A piezo stack breaks if its end load is off axis or uneven. Design the cap that is bonded to each end of it and leads the force in from a screw. Datum: the stack's end face, centre, with z pointing outward. The stack is 3 x 3 mm, and its whole end must be covered. The screw, on the same axis, has a conical cup of 140° with a mouth of 2.3 mm, and may meet the cap at a slight angle. The force is 126 N at rest and up to 500 N when someone pushes on the stage under full voltage. A wall at z 1.4 surrounds the screw; sideways there is room for 6 mm. The cap sits in vacuum and gets no lubricant. Each stage has two, so we need 1,000 a year.

A dome in a cone centres itself and can tilt without bending the ceramic. The flat is 4.4 mm across, just over the stack's 4.24 mm diagonal, so every corner is supported.

The dome has a 3 mm radius and stands 1.2 mm high, 0.2 mm short of the wall. It touches the 140° cup on a ring 2 x 3 x cos 70° = 2.05 mm across, safely inside the 2.3 mm mouth.

At 500 N that ring carries about 82 N/mm, a contact pressure near 1,000 MPa. Soft stainless would dent and lose preload, so the cap is 440C, turned, hardened to 56 HRC and ground on its working faces.

The model, in CadQuery:

```python
"""End piece."""

import cadquery as cq

END_D = 4.4
END_T = 1.2
DOME_R = 3

dome = cq.Workplane("XY", origin=(0, 0, END_T - DOME_R)).sphere(DOME_R)

result = (
    cq.Workplane("XY")
    .circle(END_D / 2)
    .extrude(2 * END_T)
    .intersect(dome)
)
```
